A robot's cable sleeve, 24 mm thick, is held near the rim of the turntable by a P-clip before it swings over to the moving arm. We need the piece that goes under this clip and guards the sleeve from knocks on the outer side; allow 100 N by hand at the guard's top.

The datum is the clip's M6 screw, which goes on into the turntable. The sleeve's centre runs 25 mm outward of it and 15 mm above the clip's seat. The clip is 16 mm wide along the sleeve and 30 mm across. A second M6 thread lies 16 mm along the sleeve and 2 mm outward. The milled flat ends 10 mm inward of the datum, and 32 mm along the sleeve on the second thread's side, 16 mm on the other. It's a welding shop; 600 a year.

One fold gives both a seat and a guard, so this is an L of 3 mm S235, laser cut, bent on a 3 mm radius and powder coated.

The foot carries the clip, and the second screw keeps it from turning when the sleeve pulls. That screw's head stays at least 3 mm clear of the clip.

The upright's inner face is 43 mm outward of the datum. The clip's outer side is at 40 mm, so 3 mm remain. The upright is 36 mm high from the turntable; the clip's top is at 33 mm, so a knock from outside meets steel first.

A push of 100 N at the top bends the upright at its foot: 100 × 33 / (36 × 3² / 6) ≈ 61 MPa, far below the steel's yield point. The bracket is 36 mm wide along the sleeve, 26 mm of it on the second screw's side, and stays on the flat there.

CAD program (CadQuery, mm):

```python
"""Harness bracket."""

import cadquery as cq

CLEARANCE = {3: 3.4, 4: 4.5, 5: 5.5, 6: 6.6, 8: 9, 16: 18}

BRACKET_T, BRACKET_BEND = 3, 3
BRACKET_CLIP, BRACKET_BOLT = (0, 0), (-2, -16)
BRACKET_X, BRACKET_H, BRACKET_Y = (-46, 7), 36, (-26, 10)

x0, x1 = BRACKET_X
y0, y1 = BRACKET_Y
bend = BRACKET_BEND + BRACKET_T

result = (
    cq.Workplane("XZ", origin=(0, y1, 0))
    .moveTo(x0, BRACKET_H)
    .lineTo(x0, bend)
    .tangentArcPoint((x0 + bend, 0), relative=False)
    .lineTo(x1, 0)
    .lineTo(x1, BRACKET_T)
    .lineTo(x0 + bend, BRACKET_T)
    .tangentArcPoint((x0 + BRACKET_T, bend), relative=False)
    .lineTo(x0 + BRACKET_T, BRACKET_H)
    .close()
    .extrude(y1 - y0)
    .copyWorkplane(cq.Workplane("XY", origin=(0, 0, BRACKET_T)))
    .pushPoints([BRACKET_CLIP, BRACKET_BOLT])
    .hole(CLEARANCE[6], BRACKET_T)
)
```
